This is the fixed core of a drone's rotor motor: it carries the shaft's bearings and the stator, and stands on the arm. Heights in mm are from its seating face, positions from the rotor axis.

- Below: a 32.2 mm hole, 2 deep, centres it; M4 screws at ±20.5/±20.5.
- Three motor pins in 5.8 mm sleeves pass down at x -29, y -7.5, 0 and 7.5.
- Two 6001 bearings (12 x 28 x 8) stand with their undersides at 4 and 21. The rotor pulls the lower one upward.
- The stator has a 40 mm bore, is 16 tall and starts at 11.
- A flat ring lies at height 5, under the same four screws.
- Loads: 170 N of lift, 8 N m of torque, 4,200 rpm.
- Outdoors, in spray. 2,000 a year.

Bearings and stator must share one axis, so this is a turned part, with both bearing seats bored in one chucking.

The seats are 27.98 mm, a light press for the 28 mm rings. Between them a shoulder of 25 mm bore stops both bearings. The lower one goes in from below, so lift pushes it against solid metal and not out of its seat.

Outside, a 46 mm step carries the stator at height 11. Above it the hub is 39.94 mm, which leaves a thin gap for adhesive. Over 16 mm of height, 8 N m is 400 N on 2,000 mm², or 0.2 MPa in the glue. The wall round the bearings is 6 mm.

The flange is 5 mm thick, as the ring's height asks, and 72 mm across, which keeps 2.9 mm of metal outside the 6.2 mm pin holes. A 32 mm pilot, 1.8 mm long, centres the motor without touching bottom.

CAD program (build123d, mm):

```python
"""Motor base. Flange, two seats for 6001 bearings with a shoulder between them, and the stator's seat.

z is the rotor axis, with z = 0 on the arm's axis: the seating face lies at z = 32."""

from build123d import *

PLATE = 2
BOND_GAP = 0.06
MOUNT_Z = (15, 30)
MOTOR_BOLT = 20.5
PHASE_X = -29
PHASE_PITCH = 7.5
PHASE_HOLE = 6.2
BASE_Z, BASE_D, BASE_T, PILOT_D, STEP_D = MOUNT_Z[1] + PLATE, 72, 5, 32, 46
BEARING, BEARING_Z, BEARING_LIP, BEARING_SEAT = (12, 28, 8), (36, 53), 1.5, 27.98   # 6001 in N7 seats
STATOR_BORE = 40
STATOR_Z = (43, 59)
CLEAR = {3: 3.4, 4: 4.5, 5: 5.5}
EDGE = 0.5
DOWN = (Align.CENTER, Align.CENTER, Align.MAX)


def outline(corners, plane=Plane.XY, inset=0):
    """A sketch through corners (x, y) or (x, y, radius), drawn in by inset."""
    points = [c[:2] for c in corners]
    anticlockwise = sum(a[0] * b[1] - b[0] * a[1] for a, b in zip(points, points[1:] + points[:1])) > 0
    with BuildSketch() as flat:
        with BuildLine():
            Polyline(*(points if anticlockwise else points[::-1]), close=True)
        make_face()
        for x, y, r in [c for c in corners if len(c) > 2 and c[2]]:
            fillet(flat.vertices().sort_by_distance((x, y, 0))[0], r)
        if inset:
            offset(amount=-inset, kind=Kind.INTERSECTION)
    return plane * flat.sketch.face()


def round_z(profile, mode=Mode.ADD):
    """Revolves a half section (radius, z) about z."""
    revolve(outline(profile, Plane.XZ), Axis.Z, mode=mode)


def sink(d, depth):
    """A flat-bottomed hole down from each current place."""
    Cylinder(d / 2, depth, align=DOWN, mode=Mode.SUBTRACT)


def motor_screws():
    return [(sx * MOTOR_BOLT, sy * MOTOR_BOLT) for sx in (-1, 1) for sy in (-1, 1)]


def phase_pins():
    return [(PHASE_X, k * PHASE_PITCH) for k in (-1, 0, 1)]


def base_holes():
    return [(*p, CLEAR[4]) for p in motor_screws()] + [(*p, PHASE_HOLE) for p in phase_pins()]


seat, shoulder, hub, pilot = BEARING_SEAT / 2, BEARING[1] / 2 - BEARING_LIP, (STATOR_BORE - BOND_GAP) / 2, PILOT_D / 2
low, top, flange = BASE_Z - PLATE + 0.2, BEARING_Z[1] + BEARING[2], BASE_Z + BASE_T
with BuildPart() as base:
    round_z([(seat + EDGE, low), (pilot, low), (pilot, BASE_Z), (BASE_D / 2, BASE_Z), (BASE_D / 2, flange), (STEP_D / 2, flange),
             (STEP_D / 2, STATOR_Z[0]), (hub, STATOR_Z[0]), (hub, top - EDGE), (hub - EDGE, top), (seat + EDGE, top), (seat, top - EDGE),
             (seat, BEARING_Z[1]), (shoulder, BEARING_Z[1]), (shoulder, BEARING_Z[0] + BEARING[2]), (seat, BEARING_Z[0] + BEARING[2]), (seat, low + EDGE)])
    for x, y, d in base_holes():
        with Locations((x, y, flange)):
            sink(d, BASE_T)

result = base.part
```
